A robot's vacuum pad for cartons hangs in a bent steel bracket. I need the bar that joins the pad's lid to the bracket, one on each side.

Datum: the lid's top face and the middle of the bracket's side.
- The bracket's side is 5 mm thick and 350 mm long. It has 9 mm holes 115 and 155 mm to each side of the middle, 16 mm above the lid.
- The lid is 15 mm aluminium with vacuum under it, so nothing may pierce it.
- Air units on the lid start 176 mm from the middle, across the bar's ends.

Pad and carton weigh about 50 kg together, and the robot swings them at 2.5 m/s². Fitters must be able to take the pad off with one key, from outside. 400 a year.

Each bar carries only about 250 N, so threads and access set its size. I saw it from 20 × 32 mm flat bar of 6061-T6. That leaves nothing to mill, only holes to drill and tap in a jig.

It is 350 mm long, like the bracket's side, and stops 1 mm short of the air units.

Four M8 threads in its flank meet the bracket's holes at half the bar's height. They run through the full 20 mm of thickness. An M8 × 20 screw grips 15 mm of that, almost two diameters, which suits aluminium. The fitter takes out these screws from outside, and the pad comes off.

Three 6.6 mm holes run down through the bar, at the middle and 135 mm to each side. M6 screws go through them into blind threads in the lid, so the vacuum stays closed. The outer two pass midway between the M8 threads, with about 13 mm of metal on each side.

The part in build123d (millimetres):

```python
"""Gripper rail, centred on the origin: it lies on the lid at z = -16, and against the bracket's side at x = 10."""

from collections import namedtuple
from build123d import *

LEAD_IN = 1  # chamfer at the mouth of a bored seat
PITCH = {3: 0.5, 4: 0.7, 5: 0.8, 6: 1, 8: 1.25, 10: 1.5, 12: 1.75, 16: 2, 20: 2.5, 24: 3}
CLEAR = {3: 3.4, 4: 4.5, 5: 5.5, 6: 6.6, 8: 9, 10: 11, 12: 13.5, 16: 17.5, 20: 22}
BRACKET_WING = 350
RAIL = (20, 32)
RAIL_SIDE_SCREWS = (-155, -115, 115, 155)
RAIL_TOP_SCREWS = (-135, 0, 135)
Holes = namedtuple("Holes", "frames d depth tap tap_depth pitch sink ream", defaults=(0, 0, 0, 0, False))


def lift(z):
    return Pos(0, 0, z)


def spots(frame, points):
    return [frame * Pos(*p) for p in points]


def tapped(frames, m, depth, pitch=None, run_out=3):
    pitch = pitch or PITCH[m]
    return Holes(frames, round(m - pitch + 0.01, 1), depth + run_out * pitch, m, depth, pitch)


def clear(frames, m, thickness, sunk=False):
    return Holes(frames, CLEAR[m], thickness + 1, sink=round(2.24 * m, 2) * sunk)


RAIL_HOLES = [clear(spots(lift(RAIL[1] / 2), [(0, y) for y in RAIL_TOP_SCREWS]), 6, RAIL[1]),
              tapped([Pos(RAIL[0] / 2, y) * Rot(0, 90, 0) for y in RAIL_SIDE_SCREWS], 8, RAIL[0] + 3)]


def spun(points):
    with BuildPart() as body:
        with BuildSketch(Plane.XZ):
            Polygon(*points, align=None)
        revolve(axis=Axis.Z)
    return body.part


def solid_of(points):
    return spun([(0, points[0][1]), *points, (0, points[-1][1])])


def drills(holes):
    tools = []
    for h in holes:
        r, mouth = h.d / 2, (h.tap or h.d) / 2
        points = [(h.sink / 2, 1), (h.sink / 2, 0), (mouth, mouth - h.sink / 2)] if h.sink else [(mouth, 1)]
        points += [(mouth, -h.tap_depth), (r, -h.tap_depth)] if h.tap else []
        tool = spun([(0, 1), *points, (r, -h.depth), (0, -h.depth - 0.6 * r)])
        tools += [f * tool for f in h.frames]
    return tools


def bores(seats):
    tools = []
    for seat in (s for s in seats if s.steps):
        r = seat.steps[0][0] / 2
        points, top = [(r + LEAD_IN, 1), (r + LEAD_IN, 0)], LEAD_IN
        for d, depth in seat.steps:
            points, top = points + [(d / 2, -top), (d / 2, -depth)], depth
        tools.append(seat.frame * solid_of(points))
    return tools


def machined(blank, seats, holes):
    with BuildPart() as piece:
        add(blank)
        for tools in (bores(seats), *(drills([h]) for h in holes)):
            if tools:
                add(tools, mode=Mode.SUBTRACT)
    return piece.part


with BuildPart() as rail:
    Box(RAIL[0], BRACKET_WING, RAIL[1])

result = machined(rail.part, [], RAIL_HOLES)
```
